- Carries an actuator's push (to shut) and pull (to open) to two toggle linkages in a space gripper, and slides 60 mm.
- Datum: its own middle; x toward the linkages, y along the stroke.
- Linkages: 6 mm pins at x ±35, across the stroke. On each pin two links, 3.9 mm thick, straddle the crosshead, with a 16 mm grip over all. The links are 15 mm wide.
- Actuator rod: M6 thread, 12 mm long, from below on the middle; 600 N at most. Its shoulder meets the crosshead at y -8.
- End stop: a flat block at y +8.
- Guides: two aluminium cheeks, 40 mm apart and 5 mm thick, each with a slot 12.1 mm wide along the stroke.
- Load: up to 8.8 kN inward at one pin, with the other side nearly free.
- Vacuum, greased.
- One a year.

The uneven load is the hard case: 8.8 kN at one pin has to go into the cheeks, not into the actuator rod. So a tongue on each side, 12 mm wide, runs in the slot with 0.1 mm of play. Each reaches 4.5 mm into its 5 mm cheek. Their flat sides, 12 mm long between the rounded corners, bear 8,800 / (2 x 12 x 4.5) = 81 MPa.

Phosphor bronze stands that and slides on greased aluminium without seizing. A steel body with bronze shoes would be more pieces for the same job.

The arms are 8 mm thick, which with two links and 0.1 mm gaps fills the 16 mm grip. At the pin the load presses with 8,800 / (6 x 8) = 183 MPa. A 16 mm boss fills the space between the cheeks to 0.1 mm a side and keeps the piece square. The M6 hole runs through its full 16 mm height. All of it is milled from one bar.

The model, in CadQuery:

```python
"""Crosshead, about its own middle: x toward the linkages, y along the stroke. Its boss slides between the cheeks, its tongues in their slots."""

import cadquery as cq

CHEEK = 5
CHEEK_GAP = 40
FINGER_WIDTH = 16
FINGER = 8
GRIPPER_PIN = 6
CROSS_PIN = 35  # x from the middle
GUIDE, GUIDE_PLAY = (12, CHEEK - 0.5), 0.1  # the crosshead's tongues run in slots of the cheeks, which take the toggles' side thrust


def rounded_block(width, half_height):
    return (
        cq.Workplane("XY")
        .box(width, FINGER_WIDTH, 2 * half_height)
        .edges("|Z")
        .fillet(2)
    )


crosshead = (
    cq.Workplane("XY")
    .slot2D(2 * CROSS_PIN + FINGER_WIDTH, FINGER_WIDTH)
    .extrude(FINGER / 2, both=True)
    .union(rounded_block(16, CHEEK_GAP / 2 - GUIDE_PLAY))
    .union(rounded_block(GUIDE[0], CHEEK_GAP / 2 + GUIDE[1]))
    .copyWorkplane(cq.Workplane("XY", origin=(0, 0, FINGER / 2)))
    .pushPoints([(-CROSS_PIN, 0), (CROSS_PIN, 0)])
    .hole(GRIPPER_PIN, FINGER)
    .copyWorkplane(cq.Workplane("XZ", origin=(0, -FINGER_WIDTH / 2, 0)))
    .pushPoints([(0, 0)])
    .hole(6, FINGER_WIDTH)
)

result = crosshead
```
